Housing of a small air gripper, 1,500 a year, as light as possible. Datum: base centre, z up, jaws sliding along y. The piston's O-ring seals on a 19.05 mm bore and sweeps z 6.7 to 12.2; the piston stops at z 13.64. A cap below it is held by a spiral ring for a 19.74 mm housing. A 4.70 mm shaft runs up the axis through a 4.5 x 1.5 O-ring. Two steel jaw bars, together 14.23 wide and 9.33 high, slide on z 18.7 under a plate seated at z 28.1. The plate pulls with 470 N on M2 screws at x ±10.05, y ±11.25. Tooling, #4-40 threads and 3/32 inch dowels: base, threads (0, ±12.05), dowels ±(6.35, 12.05); +x side, threads y ±8.25, z 20, dowels z 26.35; -y end, threads x ±6.35, z 13.7. Two #10-32 fittings on +x bring 6.9 bar.

Cylinder and jaw slot are cut in one block of 7075-T6, which keeps them in line and saves a joint. Steel slides on it, so it is hard anodised with PTFE. The bore is cut at 19.075 mm because the 25 µm layer takes 0.025 mm, and is then polished for the seal. The 2.4 mm dowel holes have no such allowance: the layer would leave 2.375 mm, 0.006 mm too small for a 3/32 inch dowel (2.381 mm) to slide in. They are therefore plugged during anodising, and stay bare and at 2.4 mm.

The wall between bore and slot is 5.06 mm thick. It holds a 2 mm groove for the shaft's O-ring, with a guide land on each side.

The slot is 14.3 x 9.4 mm and leaves side walls of 5.55 mm. The side holes are drilled 5.0 mm deep, flat-bottomed, so their threads get only 3.1 mm of full depth.

The ports stand at y ±9.5, where the drill clears the plain bore by 0.5 mm. Drillings of 1.1 mm enter at z 5.6 and 13.0, outside the seal's sweep. A 19.6 mm groove at the lower one spares the seal when the piston is pushed in.

The model, in FreeCAD:

```python
"""Body."""

import math
import FreeCAD as App
import Part
from FreeCAD import Vector

INCH = 25.4
STROKE = 2.05  # of each jaw
UNC_4 = (2.845, INCH / 40, 2.25)  # #4-40
UNF_10 = (4.826, INCH / 32, 4.0)  # #10-32
M2 = (2, 0.4, 1.6)
DRILL_POINT = 118
TAP_LEAD = 1.5  # pitches of unfinished thread behind the tip of a bottoming tap
TAP_ROOM = 1.5  # pitches of drilled hole under the tip


def tap_depths(thread, full):
    """How deep the tap's tip and the drill go, for so much full thread in a blind hole."""
    tip = math.ceil(100 * (full + TAP_LEAD * thread[1])) / 100
    return tip, math.ceil(100 * (tip + TAP_ROOM * thread[1])) / 100


BODY_W = INCH
BODY_L = 1.125 * INCH
BODY_H = 28.1
CORNER = 1.1
BASE_EDGE = 0.3
SLOT_W = 14.3
SLOT_D = 9.4
SEAT_EDGE = 0.15
SLOT_LEAD = 0.3  # leads the jaws in
ANODISE_UM = 25  # half of it grows outward, so a bore loses as much across
FLOOR_Z = BODY_H - SLOT_D
MOUNT_Y = 12.05
MOUNT_DEPTH = 6.35  # of full thread, and of the base's dowel holes
MOUNT_TAP, MOUNT_DRILL = tap_depths(UNC_4, MOUNT_DEPTH)
MOUNT_SINK = 3.4
DOWEL_D = 2.4  # for 3/32 inch dowels; plugged during anodising, so without room for it
DOWEL_X = 6.35
DOWEL_SINK = 2.9
SIDE_Y = 8.25
SIDE_THREAD_Z = 20.0
SIDE_DOWEL_Z = SIDE_THREAD_Z + 6.35
SIDE_SINK = 3.0
SIDE_DOWEL_SINK = 2.7
SIDE_DEPTH, SIDE_REAM = 3.1, 4.2  # of full thread and of the dowel holes, flat at the bottom
SIDE_TAP, SIDE_DRILL = tap_depths(UNC_4, SIDE_DEPTH)
SENSOR_DEPTH = 3.5  # of full thread
SENSOR_TAP, SENSOR_DRILL = tap_depths(UNC_4, SENSOR_DEPTH)
SENSOR_X = 6.35
SENSOR_Z = 13.7
MOUNT_HOLES = [(0, -MOUNT_Y), (0, MOUNT_Y)]
BASE_DOWELS = [(-DOWEL_X, -MOUNT_Y), (DOWEL_X, MOUNT_Y)]
SIDE_THREADS = [(-SIDE_Y, SIDE_THREAD_Z), (SIDE_Y, SIDE_THREAD_Z)]
SIDE_DOWELS = [(-SIDE_Y, SIDE_DOWEL_Z), (SIDE_Y, SIDE_DOWEL_Z)]
SENSOR_HOLES = [(-SENSOR_X, SENSOR_Z), (SENSOR_X, SENSOR_Z)]
MOUTH_D = 19.74
MOUTH_H = 2.75  # leaves the cap 0.2 of end play, so that the ring always enters
MOUTH_EDGE = 0.15
RING_GROOVE_D = 20.52
RING_GROOVE_W = 0.9
RING_Z = 0.7
RING_T = 0.79
BORE_D = 0.75 * INCH  # anodised and polished
BORED_D = BORE_D + ANODISE_UM / 1000  # as cut, with room for the anodising
BORE_LEAD = 0.6  # a cone that leads the seals in and seats the cap
GUIDE_D = 3 / 16 * INCH
GUIDE_LEAD = 0.3  # at both ends
RELIEF_D, RELIEF_W = 19.6, 1.2  # a groove round the bore, in which the piston's seal passes the front drilling untouched
RELIEF_RAMPS = (0.25, 0.45)  # below and above it
GLAND_W, GLAND_DEPTH = 2.0, 1.25  # moving seals, squeezed 15 % as stretched
CAP_Z = RING_Z + RING_T
CAP_T = 3.8
PISTON_T = 3.8
PISTON_BOSS_H = 0.5
PISTON_H = PISTON_T + 2 * PISTON_BOSS_H
WEDGE_ANGLE = 30  # from the piston's axis
SLOPE = math.tan(math.radians(WEDGE_ANGLE))
LIFT = STROKE / SLOPE
PISTON_Z = CAP_Z + CAP_T + LIFT
ROOF_Z = PISTON_Z + PISTON_H
SHAFT_SEAL_Z = (ROOF_Z + FLOOR_Z) / 2
SHAFT_D = GUIDE_D - 0.06  # with room for the anodising
PORT_Y = 9.5
PORTS = [(-PORT_Y, 4.4), (PORT_Y, 11.8)]  # to open, to close
PORT_DEPTH = 3.6  # of full thread, for the studs of standard fittings, which enter 3 to 3.5; flat at the bottom
PORT_TAP, PORT_DRILL = tap_depths(UNF_10, PORT_DEPTH)
PORT_SINK = 5.1
FEED_D = 1.1  # drilling from the floor of each port to its chamber, beyond the seal's travel
FEED_Y = 8.75
FEED_RISE = 1.2  # above the port's axis
FEED_DEPTH = 9.4
FEEDS = [(math.copysign(FEED_Y, y), z + FEED_RISE) for y, z in PORTS]
SCREW_X, SCREW_Y = 10.05, 11.25  # four countersunk screws
SCREW_DEPTH = 4.8  # of full thread; the screws enter 4.05
SCREW_TAP, SCREW_DRILL = tap_depths(M2, SCREW_DEPTH)
SCREW_SINK = 2.3
SCREWS = [(sx * SCREW_X, sy * SCREW_Y) for sx, sy in ((-1, -1), (1, -1), (1, 1), (-1, 1))]


def point_length(d):
    """The length of a twist drill's point."""
    return d / 2 / math.tan(math.radians(DRILL_POINT / 2))


def xz_face(points):
    """A polygonal face in the XZ plane."""
    corners = [Vector(x, 0, z) for x, z in points]
    return Part.Face(Part.makePolygon(corners + corners[:1]))


def blind_hole(d, depth, sink, drill_d, drill_depth, pointed=True):
    """A countersunk thread or reamed hole and the drilling beyond it, from z = 0 down."""
    tip = drill_depth + (point_length(drill_d) if pointed else 0)
    outline = [(0, 0), (sink / 2, 0), (d / 2, (d - sink) / 2), (d / 2, -depth), (drill_d / 2, -depth), (drill_d / 2, -drill_depth), (0, -tip)]
    return xz_face(outline).revolve(Vector(0, 0, 0), Vector(0, 0, 1), 360)


def cut_holes(shape, hole, points, outward):
    """Cut the hole at each point of a face, given the face's outward normal."""
    turn = App.Rotation(Vector(0, 0, 1), outward)
    for point in points:
        shape = shape.cut(hole.transformed(App.Placement(Vector(*point), turn).toMatrix()))
    return shape


def body_outline():
    """Corners of the body and the top plate, anticlockwise."""
    x, y = BODY_W / 2, BODY_L / 2
    half = [(x - CORNER, -y), (x, CORNER - y), (x, y - CORNER), (x - CORNER, y)]
    return half + [(-u, -v) for u, v in half]


def bore_profile():
    """Radius and height along the bore, from the base to its roof, without the ring's groove."""
    mouth, bore, relief = MOUTH_D / 2, BORED_D / 2, RELIEF_D / 2
    low, high = FEEDS[0][1] - RELIEF_W / 2, FEEDS[0][1] + RELIEF_W / 2
    return [(mouth + MOUTH_EDGE, 0), (mouth, MOUTH_EDGE), (mouth, MOUTH_H), (bore, MOUTH_H + BORE_LEAD),
            (bore, low - RELIEF_RAMPS[0]), (relief, low), (relief, high), (bore, high + RELIEF_RAMPS[1]), (bore, ROOF_Z)]


mount_hole = blind_hole(UNC_4[0], MOUNT_TAP, MOUNT_SINK, UNC_4[2], MOUNT_DRILL)
sensor_hole = blind_hole(UNC_4[0], SENSOR_TAP, MOUNT_SINK, UNC_4[2], SENSOR_DRILL)
side_hole = blind_hole(UNC_4[0], SIDE_TAP, SIDE_SINK, UNC_4[2], SIDE_DRILL, pointed=False)
base_dowel = blind_hole(DOWEL_D, MOUNT_DEPTH, DOWEL_SINK, UNC_4[2], MOUNT_DRILL)
side_dowel = blind_hole(DOWEL_D, SIDE_REAM, SIDE_DOWEL_SINK, UNC_4[2], SIDE_DRILL, pointed=False)
screw_hole = blind_hole(M2[0], SCREW_TAP, SCREW_SINK, M2[2], SCREW_DRILL)
port = blind_hole(UNF_10[0], PORT_TAP, PORT_SINK, UNF_10[2], PORT_DRILL, pointed=False)
feed = Part.makeCylinder(FEED_D / 2, FEED_DEPTH, Vector(0, 0, 0), Vector(0, 0, -1))

corners = [Vector(x, y, 0) for x, y in body_outline()]
body = Part.Face(Part.makePolygon(corners + corners[:1])).extrude(Vector(0, 0, BODY_H))
body = body.makeChamfer(BASE_EDGE, [e for e in body.Edges if e.CenterOfMass.z < 0.001])
body = body.makeChamfer(SEAT_EDGE, [e for e in body.Edges if e.CenterOfMass.z > BODY_H - 0.001])

# Slot for the jaws, with a lead-in along each wall
wall = [(SLOT_W / 2, FLOOR_Z), (SLOT_W / 2, BODY_H - SLOT_LEAD), (SLOT_W / 2 + SLOT_LEAD, BODY_H)]
slot = xz_face(wall + [(-x, z) for x, z in wall[::-1]])
body = body.cut(slot.translated(Vector(0, -BODY_L / 2, 0)).extrude(Vector(0, BODY_L, 0)))

# Bore, shaft guide, and the grooves of the retaining ring and the shaft seal
guide = GUIDE_D / 2
bore = xz_face([(0, 0), *bore_profile(), (guide + GUIDE_LEAD, ROOF_Z), (guide, ROOF_Z + GUIDE_LEAD),
                (guide, FLOOR_Z - GUIDE_LEAD), (guide + GUIDE_LEAD, FLOOR_Z), (0, FLOOR_Z)])
body = body.cut(bore.revolve(Vector(0, 0, 0), Vector(0, 0, 1), 360))
body = body.cut(Part.makeCylinder(RING_GROOVE_D / 2, RING_GROOVE_W, Vector(0, 0, RING_Z)))
body = body.cut(Part.makeCylinder(SHAFT_D / 2 + GLAND_DEPTH, GLAND_W, Vector(0, 0, SHAFT_SEAL_Z - GLAND_W / 2)))

# Mounting holes in the base
down = Vector(0, 0, -1)
body = cut_holes(body, mount_hole, [(x, y, 0) for x, y in MOUNT_HOLES], down)
body = cut_holes(body, base_dowel, [(x, y, 0) for x, y in BASE_DOWELS], down)

# Ports with their drillings, and the side mounting holes
for hole, places in ((port, PORTS), (feed, FEEDS), (side_hole, SIDE_THREADS), (side_dowel, SIDE_DOWELS)):
    body = cut_holes(body, hole, [(BODY_W / 2, y, z) for y, z in places], Vector(1, 0, 0))

# Threads for the sensor bracket and the top plate
body = cut_holes(body, sensor_hole, [(x, -BODY_L / 2, z) for x, z in SENSOR_HOLES], Vector(0, -1, 0))
body = cut_holes(body, screw_hole, [(x, y, BODY_H) for x, y in SCREWS], Vector(0, 0, 1))

result = body
Part.show(result)
```
